In a prosthetic hand, neighbouring fingers share their pivots: one pin passes through two fingers and, inside each, a metal lug 8 mm wide or a link 2 mm thick. The fingers are 18 mm wide and 19 mm apart, and the pivot holes are 3.03 mm. Parts swing on the pin through 90 degrees, and in a fall one link may pull with 1,400 N. The knuckles are open to sweat and rain. A clinic must be able to take the pin out sideways without a press, yet it may not creep out in use. Each hand has six, so 1,200 a year.

Sweat rules out plain steel, and swinging links would wear a soft pin. Stainless 420 can be hardened, so the rod is turned, hardened and ground to 3 mm, which leaves 0.03 mm to run in.

A link pulls between two walls of its finger, so two sections share the load in shear: 1,400 / (2 × 7.07 mm²) is 99 MPa. Bending is far harder on the rod. The link's slot is 2.4 mm wide and leaves walls of 7.8 mm. If these bear evenly, each half of the pull has a lever of 5.1 − 0.5 = 4.6 mm: 700 N × 4.6 mm is 3,220 N mm, and over a section modulus of 2.65 mm³ that makes 1,215 MPa. Soft 420 would bend at less than a third of this. The rod must be hardened to 52 HRC, where it yields at about 1,400 MPa, and so it holds with little to spare.

The only free place for a retainer is the 1 mm gap between the fingers. A groove 2.3 mm across and 0.65 mm wide at mid-length takes a 0.6 mm clip there. It is clear of the loaded sections, and the fingers on both sides keep the clip from moving.

Two fingers span 37 mm. At 35 mm the rod ends 1 mm inside each outer face, so nothing catches on clothes. Both ends have 0.3 mm chamfers to find the holes.

The part in build123d (millimetres):

```python
"""Finger rod."""

from build123d import *

PIN_D = 3
ROD_L = 35
ROD_GROOVE_D = 2.3
ROD_GROOVE_W = 0.65
UP_FROM = (Align.CENTER, Align.CENTER, Align.MIN)


def sleeve(bore, outside, length):
    with BuildPart() as tube:
        Cylinder(outside / 2, length, align=UP_FROM)
        Cylinder(bore / 2, length, align=UP_FROM, mode=Mode.SUBTRACT)
    return tube.part


with BuildPart() as pin:
    Cylinder(PIN_D / 2, ROD_L)
    chamfer(pin.edges().filter_by(GeomType.CIRCLE), 0.3)
    add(Pos(0, 0, -ROD_GROOVE_W / 2) * sleeve(ROD_GROOVE_D, PIN_D + 1, ROD_GROOVE_W), mode=Mode.SUBTRACT)

result = pin.part
```
